Warm air leaves a transformer cabinet by two mouths under its lid, each 450 x 48 mm, wide enough for a hand. A screen below them must guard the live parts, the highest of which is 80 mm further down. Datum: cabinet's middle, on top of four corner brackets; x across, y front to back, in mm.
- Brackets: M6 screws at x ±228, y ±228. Their shelves lie beyond x ±216, from y ±213 to ±243.
- Side panels stand at x ±250, their flanges at y ±248.5 and the covers at y ±250.5.
- No 12.5 mm probe may pass, either through the screen or round its edge.
- The open area must exceed the mouths' 430 cm², as 1,570 W of heat leaves by natural draught.
- It lifts out upward by hand, with lid and covers off, between screw collars 496 apart in x.
- Ordinary tools; dust; 1,200 a year.

Slotting the two mouths themselves would choke them, so the screen spans the whole cabinet, where there is room for far more slots. It has 189, each 40 x 9 mm: 189 x 3.43 = 648 cm², half as much again as the mouths. A 12.5 mm probe can't enter a 9 mm slot.

It is a pan 494 mm square in 1.5 mm DC01 steel, turret-punched, notched at the corners, folded four times and powder-coated. That size leaves gaps of 8 mm at most round the edge, too little for the probe, and still clears the screw collars by 1 mm a side on the way out.

All four edges fold down 15 mm to stiffen the slotted sheet. These lips are 410 mm long and end at least 8 mm short of the brackets, so the flat corners can rest on the shelves. The four screw holes are 7.5 mm, which takes up the scatter of folded panels.

CAD program (CadQuery, mm):

```python
"""Vent screen. Keeps hands, and dropped things too thick for its 9 mm slots, from terminals and coils; top on z = 0."""

import cadquery as cq

COVER_T = 1.5  # the screen's sheet, as for covers and lid
PANEL_R = 2  # inside radius of every fold
AIR_SLOT = (40, 9)
AIR_PITCH = (50, 20)
SCREEN_SIZE = 494
SCREEN_LIP, SCREEN_LIP_L = 15, 410  # folded down on all four sides, between the brackets
SCREEN_FLAT = SCREEN_SIZE - 2 * (COVER_T + 1.5 * PANEL_R)  # over its corners
SCREEN_SLOTS = (9, 21)
SCREEN_SCREW_PITCH = 456  # both ways
SCREW_CLEAR = 7.5  # takes up the scatter of the folds


def channel(width, depth, length, thickness, radius):
    """Channel along y with its back on z = 0 and its flanges down."""
    base = cq.Workplane("XY", origin=(0, 0, -depth))
    outside = (
        base.box(width, length, depth, centered=(True, True, False))
        .edges("|Y and >Z")
        .fillet(radius + thickness)
    )
    inside = (
        base.box(width - 2 * thickness, length, depth - thickness, centered=(True, True, False))
        .edges("|Y and >Z")
        .fillet(radius)
    )
    return outside.cut(inside)


folded = channel(SCREEN_SIZE, SCREEN_LIP, SCREEN_LIP_L, COVER_T, PANEL_R)
screen = (
    cq.Workplane("XY")
    .rect(SCREEN_FLAT, SCREEN_FLAT)
    .extrude(-COVER_T)
    .union(folded)
    .union(folded.rotate((0, 0, 0), (0, 0, 1), 90))
)
screen = (
    screen.faces(">Z")
    .workplane(origin=(0, 0, 0))
    .rarray(*AIR_PITCH, *SCREEN_SLOTS)
    .slot2D(*AIR_SLOT)
    .cutBlind(-COVER_T)
)
screen = (
    screen.faces(">Z")
    .workplane(origin=(0, 0, 0))
    .rarray(SCREEN_SCREW_PITCH, SCREEN_SCREW_PITCH, 2, 2)
    .circle(SCREW_CLEAR / 2)
    .cutBlind(-COVER_T)
)

result = screen
```
